On each side of a quadcopter, the front and rear arms are to be tied together so that a knock on one is shared by both. 6,000 ties are needed a year.

Positions in mm from the aircraft's centre, x outboard, y forward:
- It rests on the flat tops of the arms, which are 6 thick, and is held by M3 screws from below at (126.5, ±97.0) and (120.0, ±92.4). The screws must find their thread in this part.
- A 50 N fore-and-aft knock at a motor can put 61 N into it, as push or pull.
- Propellers sweep overhead: stay within 10 of the arm tops.
- An arm must slide out underneath once its two screws are removed.
- Outdoor use; keep it light.

Push is the hard case, because a long thin strip buckles. The nearest screws are 185 mm apart. A strip 8.5 x 2 mm in 7075-T6, with its ends taken as free to tilt, buckles at π² x 71,700 x 5.67 / 185² = 117 N, nearly twice the 61 N. Phenolic laminate of the same size would fail at about 13 N. So it is alloy, milled from 2 mm sheet and anodised.

The inner edge is straight. The outer edge flares from the 8.5 mm waist toward the ends, to make room for two screws side by side. A tapered window in each flare takes out mass and leaves the full 8.5 mm strip running past it.

Two millimetres is too thin for a good M3 thread, so four 4.2 mm holes take press nuts from above. The underside stays flush, and an arm can slide out beneath it.

The model, in build123d:

```python
"""Brace, right-hand side: the origin is the middle of its straight inner edge, 115.5 mm outboard of the aircraft's centre, on the arm tops."""

from build123d import *

BRACE_T = 2
NUT_HOLE = 4.2  # reamed H7
WHEELBASE, MOTOR_ANGLE, ARM_SWEEP = 387, 40, 35
MOTOR = Vector(WHEELBASE / 2, 0).rotate(Axis.Z, MOTOR_ANGLE)


def on_frame(x, y):
    """A point of the front right arm in the frame's coordinates."""
    return tuple((FRONT_RIGHT * Pos(x, y)).position)[:2]


def pair(point):
    return [point, (-point[0], point[1])]


def four(point):
    return pair(point) + pair((point[0], -point[1]))


def fore_and_aft(half):
    """The corners of a front half, then their images across y = 0."""
    return half + [(x, -y, r) for x, y, r in reversed(half) if y]


MOTORS, ARM_HEADINGS = four((MOTOR.X, MOTOR.Y)), (ARM_SWEEP, 180 - ARM_SWEEP, -ARM_SWEEP, 180 + ARM_SWEEP)
ARM_SEATS = FRONT_RIGHT, FRONT_LEFT, REAR_RIGHT, REAR_LEFT = [Location(motor, heading) for motor, heading in zip(MOTORS, ARM_HEADINGS)]
LUG_HOLE_Y = -10
LUG_HOLE_X = (-33.5, -41.5)
LUG_HOLES = [(x, LUG_HOLE_Y) for x in LUG_HOLE_X]
BRACE_X, BRACE_WAIST = 115.5, 8.5
BRACE_OUTLINE = fore_and_aft([(BRACE_WAIST, 33, 60), (16.5, 102.5, 1.5), (13.5, 104, 1.5), (0, 94.5, 1.5)])
BRACE_WINDOW = [(BRACE_WAIST, 70.5, 1.3), (11.5, 70.5, 1.3), (14, 93.5, 1.3), (BRACE_WAIST, 90, 1.3)]
BRACE_HOLES = [(x - BRACE_X, way * y) for x, y in (on_frame(*hole) for hole in LUG_HOLES) for way in (1, -1)]


def outline(corners):
    """The face inside a table of corners."""
    with BuildSketch(mode=Mode.PRIVATE) as sketch:
        with BuildLine():
            FilletPolyline([c[:2] for c in corners], radius=[c[2] for c in corners], close=True)
        make_face()
    return sketch.sketch


with BuildPart() as brace:
    with BuildSketch():
        add(outline(BRACE_OUTLINE))
        for way in (1, -1):
            add(outline([(x, way * y, r) for x, y, r in BRACE_WINDOW]), mode=Mode.SUBTRACT)
    extrude(amount=BRACE_T)
    with Locations(BRACE_HOLES):
        Hole(NUT_HOLE / 2)

result = brace.part
```
